- First gear of a small servo's reduction, fixed for life on the motor shaft.
- Shaft: 1.5 mm, with a knurl 1.53 mm over its ridges from 2.2 to 4.1 mm in front of the motor's face, then a short taper that ends at 4.4 mm.
- Drives a 51-tooth wheel, module 0.3, profile shift +0.1, 20° pressure angle, at 9.3 mm centres and 5.1:1. The wheel's teeth lie 2.8 to 3.8 mm from the motor's face.
- A fixed ceiling lies 4.7 mm from the motor's face.
- 16,000 rpm at 6 V; 5.5 mN m at stall, in both directions.
- Greased, indoors.
- 40,000 a year.

The ratio fixes ten teeth. At that count a plain tooth is undercut, so the profile is shifted out by 0.4 modules. This also suits the 9.3 mm centres and brings the root to 2.49 mm, which leaves 0.5 mm of metal round the 1.5 mm bore.

The tooth load is small: 5.5 mN m / 1.5 mm = 3.7 N. Free-cutting brass is enough; it is turned from bar, reamed and hobbed. Only the knurl's ridges bite into the bore, which spares the thin rim.

The wheel is 1 mm wide, but the pinion is 2.2 mm long. The extra length covers the 1.9 mm knurl, of which the bore grips 1.7 mm beyond its lead-in, and overlaps the wheel by 0.6 mm at each side, so axial float doesn't matter. It ends 0.3 mm short of the ceiling. A 0.2 mm lead-in starts the press.

CAD program (FreeCAD, mm):

```python
"""Motor pinion. z = 0 is its outer end, 4.4 mm from the motor's face; z runs toward the motor, and the lead-in at the top faces it."""

from math import acos, cos, pi, radians, sin, tan
import FreeCAD as App
import Part
from FreeCAD import Vector

FINE_LEAD_IN = 0.2
MOTOR_SHAFT = 1.5
STAGES = [(0.3, 10, 51, 0.1), (0.3, 10, 52, -0.4), (0.4, 10, 36, -0.15), (0.5, 12, 32, 0)]
PINION_SHIFT = 0.4
PINIONS = [(module, pinion, PINION_SHIFT) for module, pinion, wheel, shift in STAGES]
BACKLASH = 0.02  # off each tooth
MOTOR_PINION_L = 2.2


def tip_d(gear):
    module, teeth, shift = gear
    return module * (teeth + 2 + 2 * shift)


def toothed(gear, z=0):
    """The outline of a 20 degree involute gear at height z, with a tooth on +x."""
    module, teeth, shift = gear
    pressure = radians(20)
    pitch_r = module * teeth / 2
    base_r = pitch_r * cos(pressure)
    root_r, tip_r = tip_d(gear) / 2 - 2.25 * module, tip_d(gear) / 2
    thickness = module * (pi / 2 + 2 * shift * tan(pressure)) - BACKLASH

    def polar(r, angle):
        return Vector(r * cos(angle), r * sin(angle), z)

    def flank(r, tooth, side):
        roll = acos(min(base_r / r, 1))
        angle = 2 * pi * tooth / teeth + side * (thickness / 2 / pitch_r + tan(pressure) - pressure - tan(roll) + roll)
        return polar(r, angle)

    def spline(points):
        curve = Part.BSplineCurve()
        curve.interpolate(points)
        return curve.toShape()

    start_r = max(root_r, base_r)
    radii = [start_r + (tip_r - start_r) * k / 4 for k in range(5)]
    edges = []
    for tooth in range(teeth):
        middle = 2 * pi * tooth / teeth
        if root_r < start_r:
            edges.append(Part.LineSegment(flank(root_r, tooth, -1), flank(start_r, tooth, -1)).toShape())
        edges.append(spline([flank(r, tooth, -1) for r in radii]))
        edges.append(Part.Arc(flank(tip_r, tooth, -1), polar(tip_r, middle), flank(tip_r, tooth, 1)).toShape())
        edges.append(spline([flank(r, tooth, 1) for r in reversed(radii)]))
        if root_r < start_r:
            edges.append(Part.LineSegment(flank(start_r, tooth, 1), flank(root_r, tooth, 1)).toShape())
        edges.append(Part.Arc(flank(root_r, tooth, 1), polar(root_r, middle + pi / teeth), flank(root_r, tooth + 1, -1)).toShape())
    return Part.Face(Part.Wire(edges))


def half_section(points):
    """A half section from (diameter, z) corners, to be revolved about z."""
    corners = [Vector(d / 2, 0, z) for d, z in points]
    return Part.Face(Part.makePolygon(corners + corners[:1]))


def socket(d, mouth_z, end_z, lead):
    """The room of a bore on the centre line, with a lead-in at its mouth."""
    inward = lead if end_z > mouth_z else -lead
    section = half_section([(0, mouth_z), (d + 2 * lead, mouth_z), (d, mouth_z + inward), (d, end_z), (0, end_z)])
    return section.revolve(Vector(0, 0, 0), Vector(0, 0, 1), 360)


gear = PINIONS[0]
face = MOTOR_PINION_L
bore = MOTOR_SHAFT

wheel = toothed(gear).extrude(Vector(0, 0, face))
wheel = wheel.cut(socket(bore, face, 0, lead=FINE_LEAD_IN))

result = wheel
Part.show(result)
```
